Two of a robot's wrist axes have a small servo with a toothed belt. Each servo needs a mount on which the belt can be tensioned; one design should serve both.

- Servo: 38 mm square flange, Ø30 pilot 2.5 mm high, four 3.4 mm holes on Ø45, on the diagonals. Its M3 screws enter from the servo's side and reach 4 mm beyond the flange.
- The casting offers two M4 threads, 28 mm to either side of the servo's axis.
- The servo must shift 2 mm each way, square to the line through these threads.
- The stronger servo gives 1.44 N·m at peak, on a 30-tooth pulley of 3 mm pitch.
- In one place the M4 heads lie on the servo's side, in the other on the pulley's.
- Closed room with some oil mist. 600 a year.

A flat plate between servo and casting does all of this. I laser-cut it from 3 mm S235, tap it and plate it with zinc. Steel suits the thin section: an M3 thread has six turns in 3 mm.

The middle hole is 30.4 mm for the servo's pilot, with four M3 threads round it. Two slots, 4.5 mm wide with 4 mm between their end centres, give the 2 mm of shift each way. They lie 28 mm from the axis, so an M4 head clears the servo's flange by 5.5 mm and can sit on either side.

The outline is 41 mm wide and 70 long, with corners cut off beside the slots.

At peak the belt pulls 1.44 / 0.0143 = 101 N, in the slots' direction. Friction under two M4 screws holds that, so the plate needs no tensioning screw of its own.

The model, in build123d:

```python
"""Small motor plate."""

import math
from collections import namedtuple
from build123d import *

PITCHES = {2.5: 0.45, 3: 0.5, 4: 0.7, 5: 0.8, 6: 1.0, 8: 1.25, 10: 1.5, 12: 1.75}
CLEAR = {2.5: 2.9, 3: 3.4, 4: 4.5, 5: 5.5, 6: 6.6, 8: 9, 10: 11}  # through holes
Servo = namedtuple("Servo", "frame length pilot pcd screw shaft reach belt")  # belt: from the flange to the belt's middle
SERVO_50 = Servo(38, 86, 30, 45, 3, 8, 24, 20)
SMALL_PLATE = 3
SMALL_BOSS = 28


def polar(r, degrees):
    return (r * math.cos(math.radians(degrees)), r * math.sin(math.radians(degrees)))


def circle(pcd, count, first=0):
    return [polar(pcd / 2, first + 360 * k / count) for k in range(count)]


def up(z, x=0, y=0):
    return Plane((x, y, z), (1, 0, 0), (0, 0, 1))


def outline(points, plane=Plane.XY, r=0):
    """A polygon, its corners rounded by r."""
    with BuildSketch(plane) as sketch:
        with BuildLine():
            Polyline(*points, close=True)
        make_face()
        if r:
            fillet(sketch.vertices(), r)
    return sketch.sketch


Cut = namedtuple("Cut", "kind name plane spots size depth more", defaults=[None])


def tapped(name, plane, spots, thread, depth, pitch=None):
    return Cut("tap", name, plane, spots, thread, depth, pitch or PITCHES[thread])


def tap_drill(cut):
    return math.floor((cut.size - cut.more) * 20 + 0.501) / 20


def tap_room(cut):
    return 2 * cut.more


def cutter(cut):
    """The metal that one feature takes away, below z = 0."""
    if cut.kind in ("face", "pocket"):
        shape = Solid.make_box(*cut.size, cut.depth, Plane((-cut.size[0] / 2, -cut.size[1] / 2, -cut.depth)))
        return shape.fillet(cut.more, shape.edges().filter_by(Axis.Z)) if cut.more else shape
    r, z = cut.size / 2, -cut.depth
    if cut.kind == "tap":
        core, floor = tap_drill(cut) / 2, z - tap_room(cut)
        points = [(0, 0), (r, 0), (r, z), (core, z), (core, floor), (0, floor - 0.364 * core)]
    elif cut.kind == "drill":
        points = [(0, 0), (r, 0), (r, z), (0, z - 0.364 * r)]
    elif cut.kind == "ream":
        points = [(0, 0), (r, 0), (r, z), (r - 0.1, z), (r - 0.1, z - 0.6), (0, z - 0.6 - 0.364 * (r - 0.1))]
    elif cut.kind == "cone":
        points = [(0, 0), (r, 0), (0, z)]
    elif cut.kind == "neck":
        points = [(r - 0.5, 0), (cut.more / 2, 0), (cut.more / 2, z), (r, z), (r, -0.5)]
    elif cut.kind == "side_groove":
        points = [(r, 0), (cut.more / 2, 0), (cut.more / 2, z), (r, z)]
    elif cut.kind == "groove":
        points = [(r - cut.more / 2, 0), (r + cut.more / 2, 0), (r + cut.more / 2, z), (r - cut.more / 2, z)]
    elif cut.kind == "bore" and cut.more[1]:
        points = [(0, 0), (r + cut.more[1], 0), (r, -cut.more[1]), (r, z), (0, z)]
    else:
        points = [(0, 0), (r, 0), (r, z), (0, z)]
    return Solid.revolve(Face(Wire.make_polygon([(x, 0, h) for x, h in points])), 360, Axis.Z)


def machine(cuts):
    """Takes the features out of the part that is being built."""
    for cut in cuts:
        tool = cutter(cut)
        add([tool.moved(cut.plane.location * Pos(*spot)) for spot in cut.spots], mode=Mode.SUBTRACT)


def servo_holes(servo):
    return circle(servo.pcd, 4, 45)


def motor_plate_cuts(servo, thickness):
    return [tapped("motor", up(thickness), servo_holes(servo), servo.screw, thickness + 2 * PITCHES[servo.screw])]


SMALL_BOSSES = [(0, SMALL_BOSS), (0, -SMALL_BOSS)]


def small_motor_plate_flat():
    half = [(20.5, -21), (20.5, 21), (7, SMALL_BOSS + 7)]
    with BuildSketch() as flat:
        add(outline(half + [(-7, SMALL_BOSS + 7)] + [(-x, -y) for x, y in half] + [(7, -SMALL_BOSS - 7)], r=4))
        Circle(SERVO_50.pilot / 2 + 0.2, mode=Mode.SUBTRACT)
        with Locations(*SMALL_BOSSES):
            SlotCenterToCenter(4, CLEAR[4], mode=Mode.SUBTRACT)  # the belt is tensioned along these
    return flat.sketch


with BuildPart() as plate:
    extrude(small_motor_plate_flat(), amount=SMALL_PLATE)
    machine(motor_plate_cuts(SERVO_50, SMALL_PLATE))

result = plate.part
```
